- A loop of motor cables lies flat on a steel bridge and slides as the wheel unit below it steers ±90°. This part is what the loop slides on.
- Datum: steering axis; x to the right, y rearward.
- The bundle is 16 mm thick. Its clamps hold its centre 10.5 mm above the steel.
- The cables rise through a 152 mm hole in the bridge, centred on the axis.
- The bridge is 300 mm wide within y ±110, and 260 mm beyond.
- The outer clamp is screwed to the steel around (110, −70).
- Unwound, the loop bulges rearward to about y 230, and sideways to x ±160.
- M5 threads in the bridge: (±118, 238), (−112, −130), (10, −155).
- Indoors, no lubricant, temperature swings of 30 K.
- 50 a year.

The cable jackets need a smooth, dry surface, and the clamps leave only 10.5 − 8 = 2.5 mm under the bundle. A 2 mm acetal sheet fits there and slides without grease. It is flat, so the laser cuts it complete.

The sheet spans x ±166 and runs from y −165 to 248, which keeps the loop on plastic when it bulges. At the sides it overhangs the steel by 16 to 36 mm. The cables are light: 2 N at the edge of a strip 100 mm wide bends it by only 0.2 mm. The front right corner is cut away so that the outer clamp sits on steel.

The centre hole is 150 mm. The plastic therefore overlaps the steel's edge by 1 mm all round, and the rising cables don't rub on it.

Acetal grows about 1.3 mm over the 390 mm between front and rear screws at 30 K. The holes are 6.5 mm for M5 screws, which leaves 1.5 mm of play for that. The sheet can use it only under slack screws; clamped tight, it would bow up into the cables. So each screw is run down and then backed off a quarter turn, 0.2 mm, and a nylon patch on its thread keeps it there.

The part in build123d (millimetres):

```python
"""Glide sheet. The cable spiral slides on it."""

from build123d import *

LOOP_END = (110, -70)
BRIDGE_HOLE = 152
GLIDE_T, GLIDE_HALF, GLIDE_Y, GLIDE_BOLTS = 2, 166, (-165, 248), [(-118, 238), (118, 238), (-112, -130), (10, -155)]


def outline(points, plane=Plane.XY):
    """A closed sketch through (x, y) or (x, y, corner radius)."""
    corners = [p[:2] for p in points]
    if sum(a[0] * b[1] - a[1] * b[0] for a, b in zip(corners, corners[1:] + corners[:1])) < 0:
        corners.reverse()
    with BuildSketch(plane) as sketch:
        Polygon(*corners, align=None)
        for x, y, radius in (p for p in points if len(p) == 3 and p[2]):
            fillet(sketch.vertices().sort_by_distance((x, y, 0))[0], radius)
    return sketch.sketch


def prism(points, z, plane=Plane.XY, mode=Mode.ADD):
    extrude(outline(points, plane.offset(z[0])), amount=z[1] - z[0], dir=plane.z_dir, mode=mode)


def boss(d, z, at=((0, 0),), plane=Plane.XY, mode=Mode.ADD):
    with BuildSketch(plane.offset(z[0])) as sketch:
        with Locations(*at):
            Circle(d / 2)
    extrude(sketch.sketch, amount=z[1] - z[0], dir=plane.z_dir, mode=mode)


def holes(d, z, at=((0, 0),), plane=Plane.XY):
    boss(d, z, at, plane, Mode.SUBTRACT)


x, (front, back), through = GLIDE_HALF, GLIDE_Y, (0, GLIDE_T)
with BuildPart() as sheet:
    prism([(-x, front, 50), (45, front, 10), (LOOP_END[0] - 5, LOOP_END[1] + 25, 10), (x, LOOP_END[1] + 25, 10), (x, back, 30), (-x, back, 30)], through)
    holes(BRIDGE_HOLE - 2, through)
    holes(6.5, through, GLIDE_BOLTS)

result = sheet.part
```
